For a 7.5 kW two-pole motor on 400 V, 50 Hz, design the iron that carries the winding and leads the field round a rotor of Ø105 x 150 mm, in line with it end to end, with 0.5 mm of air between them. It sits in the Ø190 bore of an aluminium frame, which can be heated to 200 °C for fitting and must still grip it at 120 °C against 25 Nm. The winding has three phases in delta, each of five coils with 35 turns, every turn being two 1 mm wires, and 3,000 motors are built a year.

Fifteen coils have 30 sides, so there are 30 slots with one side in each. A slot holds 70 wires, or 55 mm² of copper, in about 124 mm², which leaves over half for insulation and for inserting the coils. The wires enter through a 2.8 mm opening.

The slots widen outward so that the teeth stay 5.6 mm wide along their length and no part of them saturates first. Behind the slots 23.6 mm of iron remains. Each phase is spread over five neighbouring slots, 12° apart, so its coils' voltages add up to only 0.957 of their plain sum. The flux is 400 / (4.44 x 50 x 175 x 0.957) = 10.8 mWb, and half goes each way round: 0.0054 / (0.0236 x 0.15) = about 1.5 T.

The field alternates, so the core is a stack of 300 stamped and interlocked 0.5 mm sheets, which keeps eddy currents small.

The outside is ground to 190.25 mm. Aluminium outgrows steel by about 10 µm per metre and kelvin, so the 0.25 mm grip lasts for 0.25 / (190 x 0.00001) = 132 K above room temperature.

CAD program (FreeCAD, mm):

```python
"""Stator core."""

import FreeCAD as App
import Part
from FreeCAD import Vector

STATOR_D = 190
STATOR_BORE = 106
CORE_L = 150
SLOTS = 30
SLOT = [(54.5, -2.9, 1.5), (71.5, -4.7, 3), (71.5, 4.7, 3), (54.5, 2.9, 1.5)]
STATOR_FIT = STATOR_D + 0.25

core = Part.makeCylinder(STATOR_FIT / 2, CORE_L)
core = core.cut(Part.makeCylinder(STATOR_BORE / 2, CORE_L))

corners = [Vector(u, v, 0) for u, v, radius in SLOT]
slot = Part.Face(Part.makePolygon(corners + corners[:1])).extrude(Vector(0, 0, CORE_L))
for u, v, radius in SLOT:
    middle = Vector(u, v, CORE_L / 2)
    slot = slot.makeFillet(radius, [e for e in slot.Edges if e.CenterOfMass.distanceToPoint(middle) < 0.01])

opening = Part.makeBox(5, 2.8, CORE_L, Vector(STATOR_BORE / 2 - 2.5, -1.4, 0))
slot = slot.fuse(opening).removeSplitter()

core = core.cut([slot.rotated(Vector(0, 0, 0), Vector(0, 0, 1), i * 360 / SLOTS) for i in range(SLOTS)])

result = core.removeSplitter()
Part.show(result)
```
